Two of these, one on each side, hold the upright of a robot's dispensing tool to the plate above it; nothing else joins the two. In side view, with the flange's end face as z = 0 and its axis as x = 0, the top plate spans x −31 to 27 mm and z −8 to 4 mm, with M4 threads at (−24, −3) and (0, −3); the upright spans x 17 to 27 mm below it, with M4 threads at (22, −47) and (22, −79). A blocked needle can push fore and aft with 120 N at z −279 mm, shared by the pair. That makes 3,000 a year.

The push bends the tool in the plane of the gusset, where even thin sheet is stiff. At the top each gusset takes 120 × 0.276 / 2 = 17 N m. Its two upper screws are 24 mm apart, so each sees about 0.7 kN, and the 4 mm sheet bears that with 700 / (4 × 4) = 44 MPa.

The shape spans both neighbours: 58 mm wide along the top plate and 115 mm tall down the upright, with the lower rear corner cut away. Across its full width the bending stress is only about 7 MPa, so the screws decide the thickness, not the sheet.

It is a flat piece with four 4.5 mm holes. Laser cutting makes it complete, and the same blank serves either side. It is then tumbled.

The part in CadQuery (millimetres):

```python
"""Tool gusset, drawn flat: x is the side view's x, y is the side view's z, and the thickness runs from z = 0 to 4."""

import math
import cadquery as cq

M4_CLEAR = 4.5


def grid(us, vs):
    return [(u, v) for u in us for v in vs]


def wrap(circles):
    """An outline as a band round circles, anticlockwise; a negative radius is a hollow.
    For each circle: centre, radius, the angle of the outward normal where the band arrives, and how far it turns there."""
    normals = [math.atan2(b[1] - a[1], b[0] - a[0]) - math.acos((a[2] - b[2]) / math.dist(a[:2], b[:2])) for a, b in zip(circles, circles[1:] + circles[:1])]
    turns = [(normals[k] - normals[k - 1]) % math.tau - math.tau * (c[2] < 0) for k, c in enumerate(circles)]
    return [(*c, normals[k - 1], turns[k]) for k, c in enumerate(circles)]


def polar(u, v, r, angle):
    return u + r * math.cos(angle), v + r * math.sin(angle)


def outline(circles):
    """The closed wire of such a band."""
    arcs = [[polar(u, v, r, a + t * f) for f in (0, 0.5, 1)] for u, v, r, a, t in wrap(circles)]
    band = cq.Workplane("XY").moveTo(*arcs[-1][2])
    for start, middle, end in arcs:
        band = band.lineTo(*start).threePointArc(middle, end)
    return band.close()


TOOL_T, TOOL_REAR, TOOL_TOP, TOOL_UNDER = 10, -31, 4, -8
SPINE_X = 17
GUSSET_T = 4
GUSSET_SPINE, GUSSET_TOP = grid([SPINE_X + TOOL_T / 2], (-47, -79)), grid((-24, 0), [TOOL_UNDER + TOOL_T / 2])
GUSSET = [(SPINE_X + TOOL_T - 1, -110, 1), (SPINE_X + TOOL_T - 1, TOOL_TOP - 1, 1), (TOOL_REAR + 1, TOOL_TOP - 1, 1), (TOOL_REAR + 2, -58, 2), (-10, -109, 2)]

result = (
    outline(GUSSET)
    .extrude(GUSSET_T)
    .faces(">Z")
    .workplane(origin=(0, 0, GUSSET_T))
    .pushPoints(GUSSET_SPINE + GUSSET_TOP)
    .hole(M4_CLEAR)
)
```
